Design the plug-in pin that carries a drone's winglet; 400 a year.

Measure along its axis from the wing's end face. On the winglet's side there is a blind hole, 12.2 in diameter and 24 deep, in which the pin stays for good. On the wing's side it slides into a reamed 12.00 bore that begins 3 in. A rib closes the space at 43.5. A 4 mm dowel, 60 behind the pin, keeps the winglet from turning about it.

An M4 set screw comes in from the side at 34. Its tip stops 5.5 from the axis, and it must keep the winglet on even if it works slightly loose.

Gusts push the winglet with 37 N, acting 150 above and 130 behind the pin's axis. The winglet comes off for transport, by hand and often in the dark, and shouldn't rattle in flight. Every gram at the wing tip counts.

The gust bends the pin with 37 N × 0.198 m = 7.3 N m. A tube of 11.94 outside and 9 inside has a section modulus of 113 mm³, so it sees 65 MPa. That is low for 7075, and the tube weighs 9 g where a solid pin would weigh 21.

Drawn tube isn't accurate enough for a rattle-free fit, so the outside is turned to 11.93, and a 10 µm anodised layer brings it to 11.94, which leaves 0.06 mm of play in the bore. The tightened set screw takes that up, as it presses the pin against the bore's far side. All cuts are made in one chucking, and the pin is then anodised.

It is 66 long: 24 in the winglet and 42 in the wing, 1.5 mm short of the rib. A 0.5 mm chamfer on the free end helps it find the bore.

A groove 4 wide and 11 in diameter takes the set screw's tip. Its walls are 0.47 mm high, so they hold the winglet when the screw is slightly slack, but no longer once it has backed out by two thirds of a turn. The screw therefore needs a nylon locking patch on its thread. The groove lies 8 mm from the free end, where little bending is left, and keeps a 1 mm wall.

The model, in build123d:

```python
"""Winglet joiner, along x about its middle: its free end is at x = -33, and the wing's end face lies at x = 9. WING_END and GROOVE_S are measured from the wing's root."""

from build123d import *

WING_END = 1020
WINGLET_JOINER_D, WINGLET_JOINER_BORE, WINGLET_JOINER_L, WINGLET_JOINER_IN = 12, 9, 66, 24
GROOVE_S = 986
GROOVE_W = 4
GROOVE_D = 11
WINGLET_PLAY = 0.06  # the joiner's play in the wing's reamed bore
LEAD_IN = 0.5  # chamfer on the free end


def tube(d, wall, length, lead_in=None):
    """Along x; lead_in "outside" or "inside" chamfers those edges by half the wall."""
    with BuildPart() as piece:
        with BuildSketch(Plane.YZ):
            Circle(d / 2)
            Circle(d / 2 - wall, mode=Mode.SUBTRACT)
        extrude(amount=length / 2, both=True)
        if lead_in:
            chamfer(piece.edges().filter_by(GeomType.CIRCLE).group_by(SortBy.RADIUS)[-1 if lead_in == "outside" else 0], wall / 2)
    return piece.part


GROOVE_IN = GROOVE_S - (WING_END + WINGLET_JOINER_IN - WINGLET_JOINER_L)  # from the joiner's free end

r, end = (WINGLET_JOINER_D - WINGLET_PLAY) / 2, -WINGLET_JOINER_L / 2
with BuildPart() as joiner:
    add(tube(2 * r, r - WINGLET_JOINER_BORE / 2, WINGLET_JOINER_L))
    chamfer(joiner.edges().filter_by(GeomType.CIRCLE).group_by(Axis.X)[0].sort_by(SortBy.RADIUS)[-1], LEAD_IN)
    with BuildSketch(Plane.YZ.offset(end + GROOVE_IN)):
        Circle(WINGLET_JOINER_D)
        Circle(GROOVE_D / 2, mode=Mode.SUBTRACT)
    extrude(amount=GROOVE_W / 2, both=True, mode=Mode.SUBTRACT)

result = joiner.part
```
